A robot pedestal stands on a base folded from 6 mm stainless sheet. Design the piece under that sheet that takes the pedestal's bolts. Take the pedestal's axis as the datum.

The pedestal's foot is 400 mm square and 15 mm thick. It has eight clearance holes for M12: four at the corners of a 340 mm square, and four on a 360 mm circle, on the centre lines. The screws are M12 x 35 and come from above; nobody can hold a nut below. The arm tips the foot with 740 N m in any direction.

Under the sheet, the flat between the side bends is 554 mm wide. Along the base there is room from 275 mm in front of the axis to 280 mm behind it. Fork tunnels pass 34 mm below the sheet. The floor is wiped wet. We need 100 a year.

The sheet alone would give an M12 screw only three or four threads, so the piece is a tapped plate that spreads the load. After 15 mm of foot and 6 mm of sheet, a 35 mm screw has 14 mm left. A 15 mm plate uses all of it, more than one screw diameter.

If the foot heels about its edge, the most loaded screw sees 740,000 × 380 / 500,400 = 560 N, which is small. The plate's area matters more: 550 x 460 mm reaches almost from bend to bend, with 2 mm free on each side, and brings the moment close to the stiff side walls. It stays 19 mm above the fork tunnels.

I choose 304, which welds to the stainless base and bears wet floors. The outline is laser-cut with 10 mm corners, and the eight threads go right through. Only the lower edges are broken, by 0.3 mm; the upper ones lie in the weld.

The model, in FreeCAD:

```python
"""Bed plate."""

import math
import FreeCAD as App
import Part
from FreeCAD import Vector

BED_W, BED_L, BED_T = 550, 460, 15
PEDESTAL_BOLTS = 340
EDGE_BREAK = 0.3  # on the cut edges of pieces that are too large to tumble


def polar(radius, degrees, z=0):
    return Vector(radius * math.cos(math.radians(degrees)), radius * math.sin(math.radians(degrees)), z)


def circle_of(count, circle, z):
    """Spots on a bolt circle."""
    return [polar(circle / 2, 360 * k / count, z) for k in range(count)]


def corners(size, z=0):
    """Spots at the corners of a rectangle."""
    return [Vector(i * size[0] / 2, k * size[1] / 2, z) for i in (-1, 1) for k in (-1, 1)]


def pedestal_bolts(z):
    return corners((PEDESTAL_BOLTS, PEDESTAL_BOLTS), z) + circle_of(4, PEDESTAL_BOLTS + 20, z)


def plate(length, width, t, corner):
    """A flat plate under z = 0."""
    flat = Part.makeBox(length, width, t, Vector(-length / 2, -width / 2, -t))
    return flat.makeFillet(corner, [e for e in flat.Edges if e.BoundBox.ZLength > t / 2])


def bed_plate_holes():
    """Tapped through, M12."""
    return [Part.makeCylinder(12 / 2, BED_T, spot) for spot in pedestal_bolts(-BED_T)]


edge = EDGE_BREAK

bed = plate(BED_W, BED_L, BED_T, 10).cut(bed_plate_holes())
bottom = min(bed.Faces, key=lambda f: f.CenterOfMass.z)
bed = bed.makeChamfer(edge, bottom.OuterWire.Edges)  # the upper edges lie in the weld

result = bed
Part.show(result)
```
